This short piece brings cooling water from a hose neck on a condenser's wall to the foot of the glass coil inside. Measured from the condenser's axis at the neck's height, the neck is 10 mm wide with a 7 mm bore and is sealed on from outside, through a wall whose bore has a 37.5 mm radius; the coil's tube, 8 mm wide with a 1 mm wall, ends level at 28 mm radius, 18° round from the neck and facing along the tangent, and an inner coil reaches out to 22 mm. It is fused to the coil first and lowered with it through the jacket's open top, then holds water at 1 bar above atmosphere with vacuum and solvent vapour at up to 99 °C outside, in a yearly run of 3,000.

The piece has to be complete before the coil goes in, yet reach the wall afterwards. Its 10 mm tube therefore ends at 37 mm radius. The corners of that end lie at √(37² + 5²) = 37.3 mm, just inside the 37.5 mm bore, so it slides down the jacket and is then close enough to be fused through the wall.

- **Side joint.** An 8 mm stub from the coil enters the side of the 10 mm tube. This turns the incoming water along the coil within the 9 mm between the coil's centre line and the tube's end.
- **Closed end.** The 10 mm tube is shut at 23 mm radius, 1 mm short of the inner coil.
- **Walls.** The tube has 1.5 mm and a 7 mm bore, like the neck; the stub has 1 mm, like the coil. Equal edges fuse evenly.

It is borosilicate, worked from tube by flame and annealed, because it must fuse to glass at both ends.

CAD program (FreeCAD, mm):

```python
"""Inlet tail. The origin lies on the condenser's axis at the neck's height, and z runs out along the neck."""

from math import cos, radians, sin, tan
import FreeCAD as App
import Part
from FreeCAD import Vector

JACKET_R = 40
JACKET_WALL = 2.5
COIL_D = 8
COIL_WALL = 1
COIL_R = 28
COIL_LEAD = 18
PORT_SEAL = JACKET_R - JACKET_WALL - 0.5  # the tail ends 0.5 short of the wall's bore and is fused through the wall from outside


def taper(height, angle):
    return height * tan(radians(angle))


def solid(r, z0, z1, rounding):
    """A cylinder about z with a rounded foot."""
    body = Part.makeCylinder(r, z1 - z0, Vector(0, 0, z0))
    foot = [e for e in body.Edges if abs(e.CenterOfMass.z - z0) < 1e-3]
    return body.makeFillet(rounding, foot)


def inlet_tail():
    """Leads from the wall to the foot of the outer coil."""
    start = COIL_R - 5
    main = solid(5, start, PORT_SEAL, 2).cut(solid(3.5, start + 1.5, PORT_SEAL + 0.5, 1))

    # The branch runs from the tail's axis to the start of the coil
    lead = radians(COIL_LEAD)
    direction = Vector(0, cos(lead), -sin(lead))
    origin = Vector(0, 0, COIL_R / cos(lead))
    length = taper(COIL_R, COIL_LEAD)
    depth = 2.5  # the stub starts so far from the tube's axis; toward the closed end its edge stands about 2 into the bore
    outer = Part.makeCylinder(COIL_D / 2, length - depth, origin + direction * depth, direction)
    inner = Part.makeCylinder(COIL_D / 2 - COIL_WALL, length + 0.5, origin, direction)
    return main.fuse(outer).removeSplitter().cut(inner).removeSplitter()


result = inlet_tail()
Part.show(result)
```
